A waist belt closes at the front with a buckle that has a ladder at each end, each with a slot of 40 mm and bars of 4 mm, and a strap must join each ladder to the padded wing beside it. The wing is 62 mm high with 9 mm of edge tape top and bottom, and the strap may be fixed to it as far as 68 mm from its tip. The end of a side strap, 25 mm wide and 1 mm thick, lies on the wing there and is sewn down under the belt strap. Waists run from 800 to 1,100 mm, the wearer tightens both sides by hand, the free end must not slip back out of the ladder, and 600 straps are needed a year.

The strap has to slide when pulled by hand and hold when left. Polyester webbing, 38 mm wide and 1.5 mm thick, suits the 40 mm slot with 2 mm of play and fits the 44 mm between the wing's edge tapes.

One end lies flat on the wing, over the side strap's end, up to 68 mm from its tip, which gives room for a stitched box. The strap then goes round the ladder's middle bar and comes back over itself as a tail. With the belt set to 850 mm, the tail is 230 mm long. Going to 1,100 mm takes 125 mm from each side, so about 105 mm is left to grip.

The tip is turned back into a rolled hem 6 mm high, four times the webbing's thickness. Even pressed flat, its two layers make 3 mm, and the ladder's bars are 2.5 mm apart, so it can't pass the ladder. It is closed after threading. The strap is cut to length with a hot knife.

CAD program (CadQuery, mm):

```python
"""Belt strap, as worn on the right.

The origin is where the tail leaves the ladder, not the wing's tip. X runs into the ladder, Y up and Z away from the body.
"""

import math
import cadquery as cq


class Buckle:
    def __init__(self, strap, strap_t, width, height, plug, socket, bar, lining=0):
        self.strap, self.strap_t, self.width, self.height = strap, strap_t, width, height
        self.plug, self.socket, self.bar, self.lining = plug, socket, bar, lining


CLOTH_T = 1  # cloth, narrow webbing and heavy tape
SHELL_T = 0.5  # the face of the back, its mesh and its yoke
WEBBING_T = 1.5  # wide webbing
LIE = 0.05  # room between a strap and what it lies on
HEM_ANGLE, HEM_LAP = 35, 4  # a hem is rolled to four thicknesses, not folded twice and pressed flat
PAD_LINING_T, PAD_FOAM_T = 3, 6  # spacer knit and EVA
WING_TIP = 374
WAIST_BENDS = [(88, 75, 62), (25, 80, 80)]  # straight, angle, radius
PAD_FACE_Z = CLOTH_T + PAD_LINING_T + PAD_FOAM_T
PAD_MESH_Z = PAD_FACE_Z + SHELL_T
PAD_TRIM_Z = PAD_MESH_Z + SHELL_T
PAD_TOP_Z = PAD_TRIM_Z + CLOTH_T
BELT_BUCKLE = Buckle(38, WEBBING_T, 46, 9.5, 24, 38, 4)
BELT_LADDER = 29  # from the joint to the socket's own ladder
LADDER_RISE, LADDER_PLAY = 40, 1  # the slope from the end bar up to the middle bar, and the strap's play between them
BELT_DEPTH = 212
BELT_LAP = 68
FRONT_R = 12
BELT_TAIL = 230  # the waist is 850 as drawn, 750 with the wings butted and 1200 with 55 of each tail left


def toward(heading):
    """The unit vector of a heading in the side view."""
    return cq.Vector(math.cos(math.radians(heading)), math.sin(math.radians(heading)))


class Course:
    """The middle line of a strap in side view, from bend to bend. Angles are positive to the left."""

    def __init__(self, x, z, heading):
        self.spot, self.heading, self.reach, self.folds = cq.Vector(x, z), heading, 0, []

    def place(self, run, aside=0):
        """The point so far past the last bend, and so far to the left."""
        return self.spot + toward(self.heading) * run + toward(self.heading + 90) * aside

    def bend(self, run, angle, radius):
        """Straight on by run, then a bend."""
        rise = math.copysign(radius, angle)
        centre = self.place(run, rise)
        self.folds.append((centre, rise, self.heading, angle))
        self.reach += run + math.radians(abs(angle)) * radius
        self.heading += angle
        self.spot = centre - toward(self.heading + 90) * rise
        return self

    def onto(self, point, heading, radius):
        """Straight on, then the bend that lays the strap on the line through point."""
        angle = (heading - self.heading + 90) % 180 - 90
        normal = toward(heading + 90)
        run = normal.dot(point - self.spot) / normal.dot(toward(self.heading))
        return self.bend(run - radius * math.tan(math.radians(abs(angle)) / 2), angle, radius)

    def level_with(self, point):
        """How far along the course its last straight passes that point."""
        return self.reach + toward(self.heading).dot(point - self.spot)

    def side(self, aside):
        """The arcs of the bends, each as start, middle and end, so far to the left of the middle line."""
        return [
            [centre - toward(heading + angle * part + 90) * (rise - aside) for part in (0, 0.5, 1)]
            for centre, rise, heading, angle in self.folds
        ]


def threaded(stations):
    """The course of a strap round bars. Stations are (x, z, radius): ends have radius 0, and a bar on top of the strap a positive one."""
    runs, heads = [], []
    for (x0, z0, r0), (x1, z1, r1) in zip(stations, stations[1:]):
        run = math.sqrt((x1 - x0) ** 2 + (z1 - z0) ** 2 - (r1 - r0) ** 2)
        runs.append(run)
        heads.append(math.degrees(math.atan2(z1 - z0, x1 - x0) - math.atan2(r1 - r0, run)))
    course = Course(stations[0][0], stations[0][1], heads[0])
    for run, before, after, (_, _, radius) in zip(runs, heads, heads[1:], stations[1:]):
        course.bend(run, (after - before) % math.copysign(360, radius), abs(radius))
    return course


def ladder_bars(buckle):
    """x and z of the low end bar, which pinches the tail, and of the high middle bar, which the strap turns round."""
    apart, slope = buckle.bar + buckle.strap_t + buckle.lining + LADDER_PLAY, math.radians(LADDER_RISE)
    x, z = buckle.bar / 2 - buckle.plug, (buckle.height - buckle.bar) / 2
    return (x, z - apart * math.sin(slope)), (x + apart * math.cos(slope), z)


def laddered(buckle):
    """Two courses from the tail's root: on through the plug into the loaded run, and back along the tail.

    The loaded run is bent round the end bar by over 40 degrees, with the tail between them, and presses it there with 0.7 of its pull.
    A quarter of the pull is left in the tail after its turns; at a friction of 0.25 the pinch holds 1.4 times that, and small grooves along the buckle's end bar add to it.
    """
    (end_x, end_z), middle = ladder_bars(buckle)
    inner, mouth = (buckle.bar + buckle.strap_t) / 2 + LIE, -buckle.plug - 1
    outer = inner + buckle.strap_t + 2 * buckle.lining + LIE
    stations = [(mouth, end_z - inner, 0), (end_x, end_z, inner), (*middle, -inner - buckle.lining), (end_x, end_z, -outer), (mouth, end_z - outer, 0)]
    return threaded(stations), Course(mouth, end_z - inner, 180)


# The belt wing, seen from the closure
wing = Course(BELT_LADDER / 2, -BELT_DEPTH, 180)
for straight, angle, radius in WAIST_BENDS:
    wing.bend(straight, -angle, radius)

# The right belt strap: its end lies on the side strap's, and its tail follows the wing toward the flank.
run, tail = laddered(BELT_BUCKLE)
root = tail.spot
seat_z = PAD_TOP_Z + CLOTH_T
run.onto(wing.place(0, seat_z + WEBBING_T / 2), wing.heading, FRONT_R)
tail.onto(wing.place(0, seat_z + 1.5 * WEBBING_T + LIE), wing.heading, FRONT_R + WEBBING_T + LIE)
_, angle, radius = WAIST_BENDS[-1]
tail.bend(tail.level_with(wing.place(0)) - tail.reach, angle, radius + seat_z + 1.5 * WEBBING_T + LIE)

# The tip turned back. It is sewn after threading, and is too thick to follow the strap through its ladder.
roll, slope = 1.5 * WEBBING_T + LIE, math.radians(HEM_ANGLE)
ramp = (2 * roll * math.cos(slope) - WEBBING_T - LIE) / math.sin(slope)
tail.bend(BELT_TAIL - tail.reach, -180 - HEM_ANGLE, roll).bend(ramp, HEM_ANGLE, roll)

run_end = run.level_with(wing.place(WING_TIP - BELT_LAP - wing.reach)) - run.reach
half = WEBBING_T / 2


def along(outline, arcs):
    """The outline carried on through arcs, with straights between them."""
    for start, middle, end in arcs:
        outline = outline.lineTo(start.x, start.y).threePointArc(middle, end)
    return outline


def back(arcs):
    """The same arcs, followed the other way."""
    return [arc[::-1] for arc in reversed(arcs)]


def corner(course, length, aside):
    """A corner of the strap's end, so far past the last bend."""
    point = course.place(length, aside)
    return point.x, point.y


# One edge of the strap from the sewn end to the hem, then the other edge back
outline = (
    cq.Workplane("XZ", origin=(-root.x, 0, -root.y))
    .moveTo(*corner(run, run_end, half))
    .lineTo(*corner(run, run_end, -half))
)
outline = along(outline, back(run.side(-half)) + tail.side(half))
outline = outline.lineTo(*corner(tail, HEM_LAP, half)).lineTo(*corner(tail, HEM_LAP, -half))
outline = along(outline, back(tail.side(-half)) + run.side(half))

result = outline.close().extrude(BELT_BUCKLE.strap / 2, both=True)
```
